Liquid has to get from a hose into a spray nozzle that hangs from a drone's boom. This part ends the hanging tube and carries the nozzle. Heights are from the tube's lower end, downward.

1. Tube: 16 mm outside, 14 mm bore, with a 3.1 mm hole in one side, 8 mm above its end.
2. Nozzle: its union nut needs an M10 × 1 male thread, 8 mm long with its relief groove, that begins 56 mm down. A flat gasket, 9.6 × 6 mm, seals on the thread's end.
3. Hose fitting: M6 male thread, entering from the side 12 mm down, on the same side as the tube's hole. The thread is 4 mm long, and the seal lies under a 10 mm hexagon.
4. Pressure: up to 4 bar, when a tip is blocked. No liquid may enter the tube.
5. Beyond the hose fitting, the passage down to the nozzle should be no narrower than the hose's 6 mm bore.
6. The nozzle weighs 29 g, and landings reach twice gravity.
7. Crop chemicals inside and out. 400 a year.

One turned piece can be plug, pipe and thread together, which leaves no extra joint to leak. It is 6061-T6 bar, anodised; how long the bore resists the harsher chemicals is to be tested.

- The plug is 13.75 mm across and 15 mm long, bonded in the tube. An M3 thread at 8 mm takes a screw through the tube's hole.
- A 6 mm bore comes up from the nozzle's end and stops about 7 mm below the tube. The metal above it is solid up to the screw's thread, so no liquid reaches the tube.
- The hose port is an M6 thread 12 mm down, on a flat 1.8 mm deep. It crosses the bore and leaves about 2 mm of wall behind. The depth makes the flat 10.1 mm wide, enough for the seal under the 10 mm hexagon. A flat 1 mm deep would be only 7.7 mm wide, so the seal would overhang it on both sides and could leak. The fitting's tip stands 0.8 mm in the bore, where the port's far end gives the liquid more room than that.
- A relief groove of 8.6 mm lets the union nut run up to the shoulder. It is the thinnest place, with 1.3 mm of wall: 0.4 MPa × 3 / 1.3 = 0.9 MPa.
- The thread's flat end presses on the gasket.

CAD program (CadQuery, mm):

```python
"""Nozzle stem. z = 0 is the tube's lower end and z points up, so the brief's heights are negative here."""

import math
import cadquery as cq

GLUE = 0.25
LEAD_IN = 0.5
PITCH = {3: 0.5, 4: 0.7, 5: 0.8, 6: 1.0, 10: 1.0}
DRILL_POINT = 140
TUBE_WALL = 1
BOOM_D = 16
STEM_L = 56
STEM_PIN = 8
BARB_DROP = 12
STEM_BORE = 6


def point_of(d):
    """The height of a drill's point."""
    return d / 2 / math.tan(math.radians(DRILL_POINT / 2))


def drilled_for(size, depth):
    """How deep the core hole of a blind thread goes."""
    return depth + 3 * PITCH[size]


def tapped(size, start, depth):
    """A blind thread and its core hole, along +x from start."""
    core, deep = size - PITCH[size], drilled_for(size, depth)
    return (
        cq.Workplane("XY", origin=start)
        .polyline([
            (0, 0),
            (0, size / 2),
            (depth, size / 2),
            (depth, core / 2),
            (deep, core / 2),
            (deep + point_of(core), 0),
        ])
        .close()
        .revolve(360, (0, 0, 0), (1, 0, 0))
    )


def turned(profile):
    """Revolves a profile of (diameter, z) about z."""
    return (
        cq.Workplane("XZ")
        .polyline([(d / 2, z) for d, z in profile])
        .close()
        .revolve(360, (0, 0, 0), (0, 1, 0))
    )


def solid_profile(outside):
    return [(0, outside[0][1]), *outside, (0, outside[-1][1])]


PLUG_D, PIN_DEEP = BOOM_D - 2 * TUBE_WALL - GLUE, 6.5
STEM_THREAD, STEM_FLAT, BARB_THREAD = 8, 6.2, 8.2  # length of the M10 x 1 end for the union nut, the flat's distance from the axis (it is then as wide as the hose fitting's hexagon), depth of the hose port's thread
STEM_PROFILE = [
    (9, -STEM_L - STEM_THREAD),
    (10, -STEM_L - STEM_THREAD + LEAD_IN),
    (10, -STEM_L - 2),
    (8.6, -STEM_L - 2),
    (8.6, -STEM_L),
    (BOOM_D, -STEM_L),
    (BOOM_D, 0),
    (PLUG_D, 0),
    (PLUG_D, 14.5),
    (PLUG_D - 1, 15),
]
STEM_DEEP = STEM_L + STEM_THREAD - BARB_DROP + 4


def make_nozzle_stem():
    bottom = -STEM_L - STEM_THREAD
    bore = turned([
        (0, bottom),
        (STEM_BORE, bottom),
        (STEM_BORE, bottom + STEM_DEEP),
        (0, bottom + STEM_DEEP + point_of(STEM_BORE)),
    ])
    flat = (
        cq.Workplane("XY")
        .box(BOOM_D - STEM_FLAT, 2 * BOOM_D, 12)
        .translate((-(BOOM_D + STEM_FLAT) / 2, 0, -BARB_DROP))
    )
    return (
        turned(solid_profile(STEM_PROFILE))
        .cut(bore)
        .cut(flat)
        .cut(tapped(6, (-STEM_FLAT, 0, -BARB_DROP), BARB_THREAD))
        .cut(tapped(3, (-PLUG_D / 2, 0, STEM_PIN), PIN_DEEP))
    )


result = make_nozzle_stem()
```
